A technician seats and pulls a slide-in power module by this handle. Take the pivot axis as datum, with "back" toward the user, and left and right as seen from inside the bay, looking back. The module's ears, 1 mm thick, have inner faces 102.8 apart; their tops lie 8 above the axis and run back 17. Each pivot pin has a 4.5 mm tail to be riveted flush, and a 0.5 mm wave washer beside each ear brakes the motion.

The bay's fixed 3 mm pin lies at the left, 13.7 below the axis. It must be moved from about 5 in front of the axis to 3 behind it, relative to the module, against 100 N and with at most 50 N by hand. The bay's floor is 16 below the axis, the module's rear panel 15 in front, and the top limit 60 above.

A spring catch is held to the grip by two 3 mm rivets, 25 and 34 left of centre. The handle must stand 100 N if the module jams. 50,000 are made a year.

Height gives the leverage: with the grip's middle 49 above the axis and the bay's pin working at about 15, the hand needs 100 × 15/49 = 31 N before friction.

The handle is a U of 3 mm S355, stamped and bent in a progressive die and zinc plated. It is 101.4 wide, which leaves 0.7 a side for the wave washers.

The left arm ends in a fork, trimmed to a radius of 15.7 so that it clears the floor at every angle. Its rear prong stops the module on the way in; its front prong then comes down in front of the pin and draws the module home. At 100 N on the grip that prong bears 327 N lengthwise and reaches about 140 MPa at its root, which is about 4.5 mm wide. The 16 × 3 grip, bent and twisted because only one arm has a fork, reaches about 145.

Both stops are part of the sheet. Noses on the arms meet the panel when shut, and half-sheared 5 mm pegs land on the ears at 50 degrees. The pin holes are countersunk inside, so the riveted tails lie flush.

The part in CadQuery (millimetres):

```python
"""Lever. The origin is midway between the ears, 300 in front of the pivot axis and 16 below it; x runs right, y back and z up."""

import math
import cadquery as cq

HALF = 51.4
LENGTH = 285
SHEET = 1.0
WALL_TOP = 24
LEVER_T = 3
SWING = 50
PIVOT = (300, 16)
HUB = 7
GRIP_Y, GRIP_Z, GRIP_H = 311, 65, 16
FORK_R = PIVOT[1] - 0.3                          # the fork takes the bay's 3 mm pin, whose middle is 2.3 above the bay's floor
FORK = [(-HUB, -6), (-2.5, -16), (2.4, -16), (-0.4, -10), (7.8, -9.5), (9.6, -16), (13, -11)]  # from the pivot; the front prong hooks under the pin
TAIL_HOLE = 4.6
TAIL_SINK = 6.2
WAVE_GAP = 0.7
PEG_D = 5
SHOULDER, ARM_X = WAVE_GAP + SHEET, HALF - WAVE_GAP - LEVER_T
PEG = (PIVOT[0], PIVOT[1] + (WALL_TOP + PEG_D / 2 - PIVOT[1]) / math.cos(math.radians(SWING)))  # lands on the ear as the lever comes right open
RIVET_XS, RIVET_D = (-34, -25), 3
SIDES = (-1, 1)

t = LEVER_T
outer, root, nose = ARM_X + t, GRIP_Y - 2 * t, LENGTH - PIVOT[0]
low, high, reach = GRIP_Z - GRIP_H / 2 - PIVOT[1], GRIP_Z + GRIP_H / 2 - PIVOT[1], root - PIVOT[0]

# grip, bent round at both ends
bend = GRIP_Y - t
lever = (
    cq.Workplane("XY", origin=(0, 0, PIVOT[1] + low))
    .moveTo(-outer, root)
    .lineTo(-outer, bend)
    .tangentArcPoint((-outer + 2 * t, GRIP_Y + t), relative=False)
    .lineTo(outer - 2 * t, GRIP_Y + t)
    .tangentArcPoint((outer, bend), relative=False)
    .lineTo(outer, root)
    .lineTo(ARM_X, root)
    .lineTo(ARM_X, bend)
    .tangentArcPoint((ARM_X - t, GRIP_Y), relative=False)
    .lineTo(-ARM_X + t, GRIP_Y)
    .tangentArcPoint((-ARM_X, bend), relative=False)
    .lineTo(-ARM_X, root)
    .close()
    .extrude(GRIP_H)
)

# arms
for x in (-outer, outer - t):
    side = cq.Workplane("YZ", origin=(x, *PIVOT))
    arm = (
        side.polyline([(-HUB, -HUB), (HUB, -HUB), (HUB, 22), (reach, 30), (reach, high), (nose, high), (nose, high - 8), (-HUB, low - 8)])
        .close()
        .extrude(t)
        .edges("|X")
        .filter(lambda e: abs(e.Center().y - root) > 0.1)
        .fillet(2.5)
    )
    lever = lever.union(arm)
    if x < 0:
        disc = cq.Workplane("YZ", origin=(x, *PIVOT)).circle(FORK_R).extrude(t)
        fork = (
            cq.Workplane("YZ", origin=(x, *PIVOT))
            .polyline([(-HUB, 0), *FORK, (HUB, 0)])
            .close()
            .extrude(t)
            .intersect(disc)
            .edges("|X")
            .filter(lambda e: e.Center().z < PIVOT[1] - HUB)
            .fillet(0.8)
        )
        lever = lever.union(fork)

for s in SIDES:
    # pin seat, sunk from the inside
    seat = cq.Plane(origin=(s * ARM_X, *PIVOT), xDir=(0, 1, 0), normal=(-s, 0, 0))
    lever = lever.copyWorkplane(cq.Workplane(seat)).cskHole(TAIL_HOLE, TAIL_SINK, 90, depth=t)

    # half-sheared pegs
    peg = cq.Workplane("YZ", origin=(s * outer, *PEG)).circle(PEG_D / 2).extrude(s * SHOULDER)
    dent = cq.Workplane("YZ", origin=(s * ARM_X, *PEG)).circle(PEG_D / 2).extrude(s * SHOULDER)
    lever = lever.union(peg).cut(dent)

rivets = (
    cq.Workplane("XZ", origin=(0, GRIP_Y + t, GRIP_Z))
    .pushPoints([(x, 0) for x in RIVET_XS])
    .circle(RIVET_D / 2 + 0.05)
    .extrude(t + 1)
)
lever = lever.cut(rivets)

result = lever
```
